Film is welded and parted along an L by one electrically heated conductor. Put the datum at the L's corner, at the conductor's centre height. One leg runs along -x to a terminal nose at x -559, the other along +y to a nose at y 444. Both terminals have 2 mm bores lying 9.4 mm lower, pull outward with about 25 N and can slide 5 mm. Ceramic under the legs has a groove 1.6 mm wide and 0.7 mm deep, from which the conductor must stand proud. At the corner a ceramic horn, 7.8 mm square and centred at x 4.5, z -4.5, must hold it down. The horn's free end points to -y; at its root, y 0.6, the same ceramic has a saddle of 3.4 mm radius, over which the leg along +y leaves. The supply gives 36 V in pulses of up to 1.5 s, at no more than 1,400 VA, and about 300 K must be gained in the first second. 300 a year, plus spares.

At a fixed voltage, the rate of heating depends on length and alloy and not on thickness: a thicker wire draws more power but has more metal to heat. So the supply sets the diameter. Nichrome of 1.2 mm, 1.06 m long, has about 1.0 ohm and takes 36² / 1.0 = 1.3 kVA. At 1.4 mm it would take 1.7 kVA, which is too much. It stands 0.5 mm above the groove, and 25 N stresses it by only 22 MPa.

In the longest pulse it warms by some 450 K, and the long leg grows 3.6 mm, within the terminals' slide.

One piece, cut from the reel and bent, makes both legs, so there is no joint at the corner. The first leg passes over the horn, down, back under it and up, then leaves as the second leg. Its own pull keeps it down. The loop's bends have a 2.5 mm radius and the others 4 mm. Each end dips 9.4 mm and runs 10 mm into its terminal.

The part in FreeCAD (millimetres):

```python
"""Sealing wire."""

import math

import FreeCAD as App
import Part
from FreeCAD import Vector

X = Vector(1, 0, 0)
Z = Vector(0, 0, 1)
DECK = 850
SEAL_Z, SEAL_X, SEAL_Y = 880, 615, 50  # top of the wire, and its corner
WIRE_D = 1.2
WIRE_BEND = 4
WIRE_LOOP = 9
LOOP_BEND = 2.5
WIRE_END = (-2, 9, 18)  # its tip and its two kinks, from a plane 8 behind the terminal's nose
CLAMP_L = 48
CLAMP_AXIS = 20
CLAMP_REAR_Y = 502


def wire_corners():
    """The sealing wire's line from the corner of the L, where it loops down round the ceramic horn; both ends dip into their terminals."""
    dip, left, rear = DECK + CLAMP_AXIS - SEAL_Z + WIRE_D / 2, CLAMP_L - SEAL_X, CLAMP_REAR_Y - SEAL_Y
    end, loop = list(zip(WIRE_END, (dip, dip, 0))), [corner * WIRE_LOOP for corner in (X, X - Z, -Z, Vector())]
    return [*[Vector(left + s, 0, z) for s, z in end], *loop, *[Vector(0, rear - s, z) for s, z in reversed(end)]]


WIRE_RADII = [WIRE_BEND] * 2 + [LOOP_BEND] * 3 + [WIRE_BEND] * 3


def rounded_path(points, radii):
    """A wire through the points, with an arc at each inner corner."""
    edges, start = [], points[0]
    for before, corner, after, radius in zip(points, points[1:], points[2:], radii):
        back = (before - corner).normalize()
        ahead = (after - corner).normalize()
        half = back.getAngle(ahead) / 2
        setback = radius / math.tan(half)
        arc_start, arc_end = corner + back * setback, corner + ahead * setback
        arc_middle = corner + (back + ahead).normalize() * (radius / math.sin(half) - radius)
        edges.append(Part.LineSegment(start, arc_start).toShape())
        edges.append(Part.Arc(arc_start, arc_middle, arc_end).toShape())
        start = arc_end
    edges.append(Part.LineSegment(start, points[-1]).toShape())
    return Part.Wire(edges)


corners = wire_corners()
path = rounded_path(corners, WIRE_RADII)
profile = Part.Wire([Part.Circle(corners[0], corners[1] - corners[0], WIRE_D / 2).toShape()])

result = path.makePipeShell([profile], True, False)
Part.show(result)
```
